A mower's body stands on four posts, and each post's foot must slide up when someone lifts the body. It moves in a well of the chassis, whose floor is the datum and whose bore there is 25.5 mm. An acetal cap guides it from 13 to 27 mm height, in a hole that narrows from 12.65 to 12.4 mm, and must stop it after 10 mm of lift. A light spring, 17 mm inside and 19 mm outside, pushes it down from above with up to 7 N. The body, about 10 N per post, rests on a stiff coil spring, 9 mm inside, that begins at 33 mm and bends sideways in a collision. A sensor under the 3 mm floor reads a 6 x 3 mm magnet in the part. It must slide without grease; we need 160,000 a year.

Sliding without grease in a moulded hole suggests acetal. The loads are small. The cap is acetal too, and like on like rubs harder and wears faster than acetal on another plastic. That is bearable here, since the foot slides only 10 mm when the body is lifted, and the body's 10 N and the light spring push it back.

A flange of 24 mm, 3 mm thick, rests on the floor and carries the light spring. Its top meets the cap at 13 mm, which gives the 10 mm of lift with no further part.

The stem tapers from 12.3 mm above the flange to 11.7 mm at its top. That is draft for the mould, and it leaves 0.35 to 0.6 mm of play in the guide.

At 33 mm a shoulder takes the stiff spring. A spigot of 9.26 mm, 5 mm long, grips its 9 mm coils, so that no clip is needed.

The magnet sits only 0.6 mm above the floor, as near to the sensor as a lip allows. That lip is staked over it with heat, and narrows the mouth to 4.9 mm. Moulded in that shape, it would shut the 6 mm magnet out. So the program draws the part as it leaves the mould: the pocket is open at 6.1 mm, with a rim 0.6 mm wide and 0.5 mm high round it under the flange. The rim holds 6.3 mm³, and the lip needs 6.2. Staking must press that rim flush, since the flange rests on the floor. Above the magnet the stem is hollow, 4.8 mm wide, which keeps the wall from getting too thick to mould.

CAD program (FreeCAD, mm):

```python
"""Post plunger."""

import math

import FreeCAD as App
import Part
from FreeCAD import Vector

STAKE = 0.6  # the lip that is heat-staked over a magnet
RIM = 0.5  # height of the moulded rim that staking turns into that lip
POST_FLOOR = 150
POST_D = 12
POST_SPRING = (183, 206)


def tan(degrees):
    return math.tan(math.radians(degrees))


def turned(profile):
    """The profile (radius, z), turned about Z."""
    wire = Part.makePolygon([Vector(r, 0, z) for r, z in [*profile, profile[0]]])
    return Part.Face(wire).revolve(Vector(0, 0, 0), Vector(0, 0, 1), 360)


def peg(x, y, z0, z1, d, draft=0.6):
    """A round boss or cored hole, d across at z0, narrowing toward z1."""
    long, base, axis = abs(z1 - z0), Vector(x, y, z0), Vector(0, 0, z1 - z0)
    if draft:
        return Part.makeCone(d / 2, d / 2 - long * tan(draft), long, base, axis)
    return Part.makeCylinder(d / 2, long, base, axis)


def magnet_seat(d, high):
    """A pocket over z = 0, open as moulded, so that the magnet can enter before the rim is staked."""
    return Part.makeCylinder(d / 2 + 0.05, 2 * RIM + STAKE + high, Vector(0, 0, -2 * RIM))


STUD = (7, 16, 9.26)

low, r = POST_SPRING[0] - POST_FLOOR, POST_D / 2
plunger = turned([
    (0, 0),
    (12, 0),
    (11.95, 3),
    (r + 0.15, 3),
    (r - 0.17, low),
    (STUD[2] / 2, low),
    (STUD[2] / 2, low + 5),
    (4, low + 5.6),
    (0, low + 5.6),
])
plunger = plunger.fuse(peg(0, 0, 1, -RIM, 6.1 + 2 * STAKE, 0))  # the rim, pressed flush with the flange when it is staked
plunger = plunger.cut(magnet_seat(6, 3)).cut(peg(0, 0, 2, low + 3, 4.8))

result = plunger.removeSplitter()
Part.show(result)
```
